Needed: the floor of a tilting camera cradle, ten a year. It holds a broadcast camera and lets the crew balance it.

Coordinates: x across, y forward from the tilt axis, z = 0 where the camera's foot rests.

- Side plates stand at x = −74 and x = 84. Their M4 screws enter at y = −62, −10 and 45, z = −4.
- The camera's centreline is x = 20. Its 60 mm dovetail is held by four jaws, each with one M4 screw from below, at x = 20 ± 36, y = −90 and 0.
- A rod clamp hangs underneath on two M4 screws at x = 20 ± 12, y = 54.
- Camera, jaws and rod clamp must shift 6 mm either way in x to balance roll.
- A microphone post screws in from below, M6, at (36, −20).
- Payload 6.5 kg at y = 30, in any tilt and up to 60° of roll.
- Light: every gram is balanced elsewhere.

The bed is a flat tie between two plates, with sliding joints on both faces. I mill it from 6061 plate, 158 × 182 × 8 mm.

The edge screws set the thickness: an M4 thread in an 8 mm edge keeps 2 mm of metal on each side. There are three in each edge, 10 mm deep.

For the sideways shift, all six screws of jaws and rod clamp stand in cross slots, 4.5 mm wide, with 12 mm between end centres. With 6.5 kg aboard, 6 mm of shift corrects 64 × 0.006 = 0.38 Nm. Slots in the bed let the jaws stay plain.

Two pockets, 28 and 26 mm wide and 134 mm long, go right through and take out about a quarter of the weight. They leave 5.75 mm beside the left row of slots. The microphone post gets an M6 thread through the full 8 mm.

CAD program (CadQuery, mm):

```python
"""Camera bed. The screws of the jaws and the rod clamp stand in cross slots, so the camera slides sideways to balance the roll axis. Here z = 0 is the bed's underside; the camera's foot rests at z = 8."""

import cadquery as cq

PITCH = {2: 0.4, 2.5: 0.45, 3: 0.5, 4: 0.7, 5: 0.8, 6: 1, 8: 1.25}
CLEAR = {2: 2.4, 2.5: 2.7, 3: 3.4, 4: 4.5, 5: 5.5, 6: 6.6, 8: 9}
TILT_LEFT = 132
CUP = 39
NOSE = 11
PLATE = 8
CAGE_X = 84
BED_Y = (-120, 62)
BED_SCREWS = (-62, -10, 45)
LENS_X = 20
JAW_SCREW = 36
JAW_Y = (-90, 0)
SIDE_TRAVEL = 12
ROD_CLAMP = 16
MIC_AT = (36, -20)
MIC_THREAD = 6
ROD_CLAMP_SCREWS = 24
RIGHT = (1, 0, 0)
LEFT = (-1, 0, 0)
BED_X = CUP + NOSE + PLATE - TILT_LEFT


def tap(body, plane, points, d, depth):
    """A blind tapped hole, drilled three pitches deeper."""
    drill = round(d - PITCH[d], 2 if d < 3 else 1)
    face = cq.Workplane(plane)
    body = body.copyWorkplane(face).pushPoints(points).hole(d, depth)
    return body.copyWorkplane(face).pushPoints(points).hole(drill, depth + 3 * PITCH[d])


def block(xs, ys, zs):
    return cq.Workplane("XY", origin=(xs[0], ys[0], zs[0])).box(
        xs[1] - xs[0], ys[1] - ys[0], zs[1] - zs[0], centered=False
    )


def slab(xs, ys, zs, radius):
    """A pad or pocket with rounded corners."""
    return block(xs, ys, zs).edges("|Z").fillet(radius)


def both(size):
    return (-size / 2, size / 2)


def edge_taps(body, ys):
    for x, way in ((BED_X, LEFT), (CAGE_X, RIGHT)):
        side = cq.Plane(origin=(x, 0, PLATE / 2), xDir=(0, 1, 0), normal=way)
        body = tap(body, side, [(y, 0) for y in ys], 4, 10)
    return body


part = block((BED_X, CAGE_X), BED_Y, (0, PLATE))
for xs in ((-58, -30), (-2, 24)):
    part = part.cut(slab(xs, (-104, 30), (0, PLATE), 8))

slots = [(LENS_X + x, y) for x in both(2 * JAW_SCREW) for y in JAW_Y]
slots += [(LENS_X + x, BED_Y[1] - ROD_CLAMP / 2) for x in both(ROD_CLAMP_SCREWS)]
part = part.cut(
    cq.Workplane("XY")
    .pushPoints(slots)
    .slot2D(SIDE_TRAVEL + CLEAR[4], CLEAR[4])
    .extrude(PLATE)
)
part = part.cut(cq.Workplane("XY").pushPoints([MIC_AT]).circle(MIC_THREAD / 2).extrude(PLATE))
part = edge_taps(part, BED_SCREWS)

result = part
```
